- Closes the gear room of a micro servo, carries the output's upper bearing and fixes the servo to its frame. Datum: centre of the lower rim, z up.
- Frame: bay 24 long, face at z = 0, M2 screws at x = ±14. Nothing wider than 13.
- Middle case: 23.2 × 12.4, with a spigot 22.02 × 11.22, 0.7 high.
- Bearing: 5 × 8 × 2, x = 5.6, z = 8.6 to 10.6, 50 N sideways; it also takes the pull on the output. The horn turns above z = 12.
- Gear pin: 1.2 across, x = -0.1, top z = 8.5, 31 N sideways. Gears on it reach z = 6.6.
- Output wheel: 9.42 across, up to z = 6.45. On it a lug, 30 degrees wide, radius 4.9, up to z = 8.45, must stop 95 degrees each side of +x at 0.18 N m.
- Four 1.2 screws at (±10.1, ±4.7) reach z = 4.2 and end here.
- Must survive a 1 m drop. 200,000 a year.

The stops set the material. At 0.18 N m the lug presses with 40 N on about 1.6 mm², or 25 MPa. Polycarbonate yields near 60 MPa and is tough enough for the drop, so the stops can be moulded in.

They are the ends of a 220-degree slot in the turret. The shoulders stand outside the bearing's 8 mm, so the bearing goes in from below between them. Six crush ribs hold it under a 0.9 mm roof, which takes the pull. The roof's hole is 6.1 mm, so it touches only the outer ring.

A lobe beside the turret holds the pin's end in a 1.22 mm blind seat. The tabs are 2.2 mm thick, with slotted 2.2 mm holes, and pockets underneath keep the section thin. The screws form their own threads in 1 mm pilot holes, over about 4 mm, so no inserts are needed. Every hollow opens up or down, and the mould needs no slides.

The part in build123d (millimetres):

```python
"""Top case. Origin in the middle of the lower rim, which lies at level HIGH_SEAM in the servo."""

import math
from build123d import *

LENGTH, WIDTH = 23.2, 12.4
COVER_H, MIDDLE_H, TOP_H, TURRET_H = 5.7, 10.8, 6.7, 4.1
TOP_CORNER_R = 0.4
EDGE_R = 0.5
DRAFT = 0.6
SHUT_OFF = 3
WALL, INSIDE_R = 1.05, 0.3
SKIRT = 0.55
LAP_GAP = 0.05
LEAD_IN = 0.3
SPIGOT_H = 0.7
LOW_SEAM = COVER_H
HIGH_SEAM = LOW_SEAM + MIDDLE_H
DECK_TOP = HIGH_SEAM + SPIGOT_H
TURRET_TOP = HIGH_SEAM + TOP_H + TURRET_H
SCREW_X, SCREW_Y = 10.1, 4.7
SCREW_PITCH = 0.4
SCREW_HOLE_D, PILOT_D, PILOT_H = 1.4, 1, 5.2
TOP_POST = 1.3
SCREWS = [(i * SCREW_X, j * SCREW_Y) for i in (1, -1) for j in (1, -1)]
TAB_SPAN, TAB_T, TAB_R = 32.7, 2.2, 0.6
TAB_HOLE_D, TAB_HOLE_PITCH, TAB_SLOT = 2.2, 28, 1.1
TAB_RIM, TAB_POCKET_H, EJECTOR_D, EJECTOR_H = 0.8, 0.9, 2, 0.05
TURRET_D, TURRET_EDGE_R = 11.8, 0.3
LOBE_D = 5.6  # carries the gear pin's upper end
CROWN_D, CROWN_H, ROOF_T = 9.4, 0.7, 0.9  # the turret closes over the bearing
CROWN_TOP = TURRET_TOP + CROWN_H
STAGES = [(8, 28, 0.6), (8, 30, 0.6), (9, 29, 1.1), (8, 30, 2.2)]
MODULE = 0.3
PINION = (0.4, 0.95, 0.3, 0)
END_PLAY = 0.05
WHEEL_GAP = 0.35
RUNNING_GAP = 0.15
GEAR_ROOM = 0.2
CENTRES = [MODULE * (pinion + wheel) / 2 for pinion, wheel, _ in STAGES]
OUTPUT_X = LENGTH / 2 - 6
PIN_X = OUTPUT_X - CENTRES[3]
THRUST_H = 0.15
WHEEL_Z = [DECK_TOP + THRUST_H + END_PLAY + sum(stage[2] + WHEEL_GAP for stage in STAGES[:k]) for k in range(4)]
LEDGE_Z = WHEEL_Z[3] + STAGES[3][2] + RUNNING_GAP
PIN_D = 1.2
PIN_L = 10
PIN_Z = 15
SLIP = 0.02
BREAK = 0.1
MOUTH = 0.2
BEARING_BORE, BEARING_D, BEARING_W, BEARING_RING_T = 5, 8, 2, 0.4
SEAT_RIBS, SEAT_RIB_R, SEAT_CRUSH = 6, 0.3, 0.1  # crush ribs grip the bearing's outer ring
BEARING_Z = CROWN_TOP - ROOF_T - BEARING_W
TRAVEL, OVERTRAVEL = 90, 5  # commanded to each side of the middle, and from there on to the stop
LUG_R = 4.9
LUG_ANGLE = 30
UP = (Align.CENTER, Align.CENTER, Align.MIN)
DOWN = (Align.CENTER, Align.CENTER, Align.MAX)


def lean(height, angle=DRAFT):
    """How far a drafted wall leans over this height."""
    return height * math.tan(math.radians(angle))


def cut_corners(length, width, post):
    """A rectangle whose corners are cut at 45 degrees, this far from the case screws."""
    with BuildSketch() as outline:
        Rectangle(length, width)
        chamfer(outline.vertices(), length / 2 - SCREW_X + width / 2 - SCREW_Y + post * math.sqrt(2))
    return outline.sketch


def inside_outline(inset, post):
    """The case's outline, set in, with its corners taken by the four screw posts."""
    return cut_corners(LENGTH - 2 * inset, WIDTH - 2 * inset, post)


def drafted(outline, level, height, angle=DRAFT):
    """The outline at this level, extruded up (or down, if height is negative) with its sides leaning in."""
    with BuildPart() as prism:
        extrude(Pos(0, 0, level) * outline, height, dir=(0, 0, 1))
    neutral = Plane((0, 0, level), z_dir=(0, 0, height))
    return [solid.draft(solid.faces().filter_by(Plane.XY, reverse=True), neutral, angle) for solid in prism.solids()]


def room(outline, level, height, angle=DRAFT):
    """A drafted hollow with rounded inside corners."""
    with BuildPart() as hollow:
        add(drafted(outline, level, height, angle))
        mouth = hollow.edges().group_by(Axis.Z)[0 if height > 0 else -1]
        fillet(hollow.edges() - mouth, INSIDE_R)
    return hollow.part


def crush_ribs(diameter, length):
    """Ribs that stand on z = 0 in a seat of this size, ramped toward its mouth."""
    with BuildPart() as ribs:
        with PolarLocations((diameter - SEAT_CRUSH) / 2 + SEAT_RIB_R, SEAT_RIBS, 180 / SEAT_RIBS):
            Cylinder(SEAT_RIB_R, length - 2 * LEAD_IN, align=UP)
            with Locations((0, 0, length - 2 * LEAD_IN)):
                Cone(SEAT_RIB_R, SEAT_RIB_R - SEAT_CRUSH, LEAD_IN, align=UP)
    return ribs.part


def tip_diameter(teeth, form):
    """Outside diameter of a pinion or wheel."""
    shift, addendum, _, _ = form
    return MODULE * (teeth + 2 * shift + 2 * addendum)


def case_outline(corner_r):
    with BuildSketch() as outline:
        RectangleRounded(LENGTH, WIDTH, corner_r)
    return outline.sketch


def sector(radius, angle):
    """A slice of a disc, even about +x."""
    with BuildSketch() as outline:
        with BuildLine():
            rim = CenterArc((0, 0), radius, -angle / 2, angle)
            Polyline(rim @ 1, (0, 0), rim @ 0)
        make_face()
    return outline.sketch


def tab_pockets():
    """Two pockets under each tab, which leave a rim and a ring round the hole."""
    length, inner = (TAB_SPAN - LENGTH) / 2 - TAB_RIM, TAB_HOLE_D / 2 + TAB_RIM / 2
    width = WIDTH / 2 - TAB_RIM - inner
    with BuildSketch() as pockets:
        with GridLocations(LENGTH + length, 2 * inner + width, 2, 2):
            RectangleRounded(length, width, TAB_R)
        with GridLocations(TAB_HOLE_PITCH, 0, 2, 1):
            Circle(TAB_HOLE_D / 2 + TAB_RIM, mode=Mode.SUBTRACT)
    return pockets.sketch


ceiling, ledge, seat, crown = TOP_H - WALL, LEDGE_Z - HIGH_SEAM, BEARING_Z - HIGH_SEAM, CROWN_TOP - HIGH_SEAM
room_r, seat_r, pinion_r = LUG_R + RUNNING_GAP, (BEARING_D + SLIP) / 2, tip_diameter(STAGES[3][0], PINION) / 2 + GEAR_ROOM
with BuildPart() as case:
    add(drafted(case_outline(TOP_CORNER_R), 0, TOP_H))
    fillet(case.edges().group_by(Axis.Z)[-1], BREAK)
    # Tabs, each with a slotted hole, two pockets and the ejectors' marks in them
    with BuildSketch(mode=Mode.PRIVATE) as tabs:
        RectangleRounded(TAB_SPAN, WIDTH, TAB_R)
        with GridLocations(TAB_HOLE_PITCH, 0, 2, 1):
            Circle(TAB_HOLE_D / 2, mode=Mode.SUBTRACT)
        with GridLocations(TAB_SPAN, 0, 2, 1):
            Rectangle(TAB_SPAN - TAB_HOLE_PITCH, TAB_SLOT, mode=Mode.SUBTRACT)
    add(drafted(tabs.sketch, 0, TAB_T))
    add(drafted(tab_pockets(), 0, TAB_POCKET_H, SHUT_OFF), mode=Mode.SUBTRACT)
    with Locations(*[Pos(0, 0, TAB_POCKET_H) * Pos(pocket.center()) for pocket in tab_pockets().faces()]):
        Cylinder(EJECTOR_D / 2, EJECTOR_H, align=UP, mode=Mode.SUBTRACT)
    # The turret, blended into the lobe over the gear pin, and its crown
    with BuildSketch(mode=Mode.PRIVATE) as turret:
        with Locations((OUTPUT_X, 0)):
            Circle(TURRET_D / 2)
        SlotCenterPoint(((PIN_X + OUTPUT_X) / 2, 0), (PIN_X, 0), LOBE_D)
        fillet(turret.vertices().sort_by_distance((PIN_X + LOBE_D / 2, 0, 0))[:2], EDGE_R)
    add(drafted(turret.sketch, TOP_H, TURRET_H))
    fillet(case.edges().group_by(Axis.Z)[-1], TURRET_EDGE_R)
    with Locations((OUTPUT_X, 0, crown)):
        Cone(CROWN_D / 2 + lean(CROWN_H, SHUT_OFF), CROWN_D / 2, CROWN_H, align=DOWN)
    fillet(case.edges().sort_by(Axis.Z)[-1], TURRET_EDGE_R)
    # Gear room, and the step that takes the middle case's spigot
    add(room(inside_outline(WALL, TOP_POST), 0, ceiling), mode=Mode.SUBTRACT)
    add(drafted(inside_outline(SKIRT, TOP_POST), 0, SPIGOT_H + LAP_GAP), mode=Mode.SUBTRACT)
    for x, radius, height in ((OUTPUT_X, room_r, ledge), (PIN_X, pinion_r, ledge + END_PLAY)):
        with Locations((x, 0, 0)):
            Cone(radius + lean(height), radius, height, align=UP, mode=Mode.SUBTRACT)
    with Locations(Plane((PIN_X, 0, ledge + END_PLAY), z_dir=(0, 0, -1))):
        CounterSinkHole((PIN_D + SLIP) / 2, PIN_D / 2 + MOUTH, PIN_Z + PIN_L + LEAD_IN - LEDGE_Z, 60)
    # The lug's way, whose ends are the two stops; they stand outside the bearing, which passes between them
    way = sector(room_r, 2 * (TRAVEL + OVERTRAVEL) + LUG_ANGLE)
    add(drafted(Pos(OUTPUT_X, 0) * way, ledge, seat - ledge), mode=Mode.SUBTRACT)
    with Locations((OUTPUT_X, 0, ledge)):
        Cone(seat_r + lean(seat - ledge), seat_r, seat - ledge, align=UP, mode=Mode.SUBTRACT)
        Cone(seat_r + MOUTH, seat_r, LEAD_IN, align=UP, mode=Mode.SUBTRACT)
    # Bearing seat with ramped crush ribs, under a roof that touches the outer ring only
    with Locations((OUTPUT_X, 0, seat)):
        Cylinder(seat_r, BEARING_W, align=UP, mode=Mode.SUBTRACT)
        Cylinder(BEARING_BORE / 2 + BEARING_RING_T + RUNNING_GAP, crown - seat, align=UP, mode=Mode.SUBTRACT)
    add(Pos(OUTPUT_X, 0, seat + BEARING_W) * Rot(180, 0, 0) * crush_ribs(BEARING_D, BEARING_W))
    # Pilot holes for the thread-forming screws
    with Locations(*SCREWS):
        Cylinder(PILOT_D / 2, PILOT_H, align=UP, mode=Mode.SUBTRACT)
        Cone(SCREW_HOLE_D / 2, PILOT_D / 2, SCREW_PITCH, align=UP, mode=Mode.SUBTRACT)

result = case.part
```
